This part encloses the five power terminals and pilot of an outdoor 100 A, 208 V panel socket, takes the plug's 400 N push and resists 10 N m on the terminal screws. In mm behind its joint with the front carrier, angles anticlockwise from 3 o'clock seen from the front, the terminals lie 3 to 33 deep, every 72° from 180° on a 42.5 circle, tapering 22 to 21.4, each with two outward M10x12 screws for a 5 mm key, an 11.5 wire bore 1 inward, and, 90° anticlockwise from the screws, an end flat 9 from its axis. The 12 mm pilot ends 45 deep, with a like flat 4 out, an M4 screw at 0° and a 2.8 wire bore 0.5 toward 180°; 3.1 dowels at 72° and 288° and 3.5 screws at 0°, 144° and 216° lie on radius 40, in a space 88 across and 56 deep, 10,000 a year.

Neighbouring terminals are only 3 mm apart, so each gets its own well, with about 2.7 mm of plastic between. One moulding in PA6-GF30 V0 forms all the wells, stiff and flame-retardant round live metal.

The wells' draft matches the terminals' taper, so the core releases and the gap stays near 0.13 mm a side. That close fit takes the key's torque. A pad on each floor meets the terminal's flat and keeps its screws facing outward.

A hood covers each pair of screws. Backed clear of the wire, a screw reaches 5.75 - 1 + 12 = 16.75 mm from the terminal's axis, and the hood has just over 17. Its slot, at least 6 mm wide there, passes the key but not the M10 screw. The pilot's tower is open at the side for its M4 screw.

The 2.7 mm floors take the push. The dowel holes are hexagons, so the round dowels bed into six flats.

The model, in build123d:

```python
"""Rear carrier. Z is 0 at the socket's mouth and falls toward the rear; the joint with the front carrier is at -92."""

from build123d import *

DRAFT, FLOAT = 0.55, 0.3
POLE_R = 21.25
EARTH_AT = 180
POLES = [EARTH_AT + 72 * k for k in range(5)]  # earth, neutral, L3, L2, L1
SEAT_Z = -89
CARRIER_SCREW_R = 40
CARRIER_SCREWS_AT = (0, 144, 216)
DOWEL_D = 3
DOWELS_AT = (72, 288)
SCREW_CLEAR = 3.9
PLATE_R = 43.6
PLATE_THICK = 3
CARRIER_WALL = 2.2
WELL_R, HOOD_ROOM, HOOD_REACH, KEY_SLOT = 11.15, 17.5, 21, 6.6  # the slot passes a 5 mm hexagon key
JOINT_Z = SEAT_Z - PLATE_THICK
SHOULDER_Z = JOINT_Z - PLATE_THICK
PILOT_TIP_Z = -25
LEAD_IN = 0.6
TERMINAL_D = 22
TERMINAL_LENGTH = 30
FLAT_DEPTH, FLAT_LENGTH, FLAT_PLAY = 2, 5, 0.2  # a flat keys each terminal, with its screws toward their opening
WIRE_BORE = 11.5
WIRE_OFFSET = 1
TERMINAL_THREAD = 10
PILOT_D = 12
PILOT_LENGTH = 112
PILOT_WIRE_BORE = 2.8
PILOT_WIRE_OFFSET = 0.5
PILOT_THREAD = 4
PILOT_HOOD_REACH = 10
TERMINAL_Z, PILOT_END_Z = SHOULDER_Z - TERMINAL_LENGTH, PILOT_TIP_Z - PILOT_LENGTH
UP, DOWN = (Align.CENTER, Align.CENTER, Align.MIN), (Align.CENTER, Align.CENTER, Align.MAX)
POLE_PLACES = [Rot(Z=angle) * Pos(POLE_R, 0) for angle in POLES]
CARRIER_SCREWS = [Rot(Z=angle) * Pos(CARRIER_SCREW_R, 0) for angle in CARRIER_SCREWS_AT]
DOWELS = [Rot(Z=angle) * Pos(CARRIER_SCREW_R, 0, JOINT_Z) for angle in DOWELS_AT]


def level(z):
    return Plane.XY.offset(z)


def profile(*points):
    """A half section of (radius, level) corners."""
    return Face(Wire.make_polygon([(r, 0, z) for r, z in points]))


def turned(*points, start=0, arc=360):
    with BuildPart() as body:
        revolve(profile(*points), Axis.Z, arc)
    return body.part.rotate(Axis.Z, start)


def keyhole(radius, width, reach, end_z):
    """A round tower with a hood for its screws, standing back from the carriers' joint."""
    with BuildPart() as tower:
        with BuildSketch(Plane((0, 0, JOINT_Z), (1, 0, 0), (0, 0, -1))):
            Circle(radius)
            Rectangle(reach, width, align=(Align.MIN, Align.CENTER))
        extrude(amount=JOINT_Z - end_z, taper=DRAFT)
    return tower.part


def key_pad(terminal_d, floor_z):
    """A pad on a well's floor, beside the terminal's flat"""
    with BuildPart() as pad:
        with BuildSketch(level(floor_z)), Locations((0, terminal_d / 2 - FLAT_DEPTH + FLAT_PLAY)):
            Rectangle(terminal_d, 2 * FLAT_DEPTH, align=(Align.CENTER, Align.MIN))
        extrude(amount=FLAT_LENGTH - FLOAT, taper=DRAFT)
    return pad.part


def terminal_rooms():
    """Wells that fit the terminals' taper and take the key's torque; a slotted hood keeps the screws in and fingers out"""
    end, pilot_end = TERMINAL_Z - FLOAT, PILOT_END_Z - FLOAT
    with BuildPart() as well:
        add([keyhole(WELL_R, TERMINAL_THREAD + 1, HOOD_ROOM, end), keyhole(KEY_SLOT, KEY_SLOT, HOOD_REACH, end)])
        add(turned((0, JOINT_Z), (WELL_R + LEAD_IN, JOINT_Z), (WELL_R - LEAD_IN, SHOULDER_Z), (0, SHOULDER_Z)))
        add(key_pad(TERMINAL_D, end), mode=Mode.SUBTRACT)
    with BuildPart() as rooms:
        with Locations(POLE_PLACES):
            add(well.part)
        with BuildSketch(Plane((0, 0, JOINT_Z), (1, 0, 0), (0, 0, -1))):
            Circle(11)
            with Locations(POLE_PLACES):
                Circle(WELL_R + 1.6, mode=Mode.SUBTRACT)
        extrude(amount=JOINT_Z - end, taper=DRAFT)
        add(keyhole(PILOT_D / 2 + 0.6, PILOT_THREAD + 1.2, PILOT_HOOD_REACH, pilot_end))
        add(key_pad(PILOT_D, pilot_end), mode=Mode.SUBTRACT)
    return rooms.part


end, pilot_end = TERMINAL_Z - PLATE_THICK, PILOT_END_Z - PLATE_THICK
with BuildPart() as carrier:
    with Locations((0, 0, JOINT_Z)):
        Cylinder(PLATE_R, PLATE_THICK, align=DOWN)
        Cylinder(14, JOINT_Z - end, align=DOWN)
    with Locations(POLE_PLACES):
        add(keyhole(WELL_R + CARRIER_WALL, TERMINAL_THREAD + 1 + 2 * CARRIER_WALL, HOOD_REACH, end))
    add(keyhole(PILOT_D / 2 + 2.4, PILOT_THREAD + 4.8, PILOT_HOOD_REACH, pilot_end))
    add(terminal_rooms(), mode=Mode.SUBTRACT)
    with Locations((0, 0, end)), PolarLocations(POLE_R - WIRE_OFFSET, 5, EARTH_AT):
        Cone(WIRE_BORE / 2 + 1.8, WIRE_BORE / 2 + 0.5, PLATE_THICK, align=UP, mode=Mode.SUBTRACT)
    with Locations((-PILOT_WIRE_OFFSET, 0, pilot_end)):
        Cone(PILOT_WIRE_BORE / 2 + 1, PILOT_WIRE_BORE / 2, PLATE_THICK, align=UP, mode=Mode.SUBTRACT)
    with Locations((0, 0, JOINT_Z)), Locations(CARRIER_SCREWS):
        Hole(SCREW_CLEAR / 2, PLATE_THICK)
    with BuildSketch(*DOWELS):  # the round dowels bed into the flats
        RegularPolygon(DOWEL_D / 2, 6, major_radius=False)
    extrude(amount=-PLATE_THICK, mode=Mode.SUBTRACT)

result = carrier.part
```
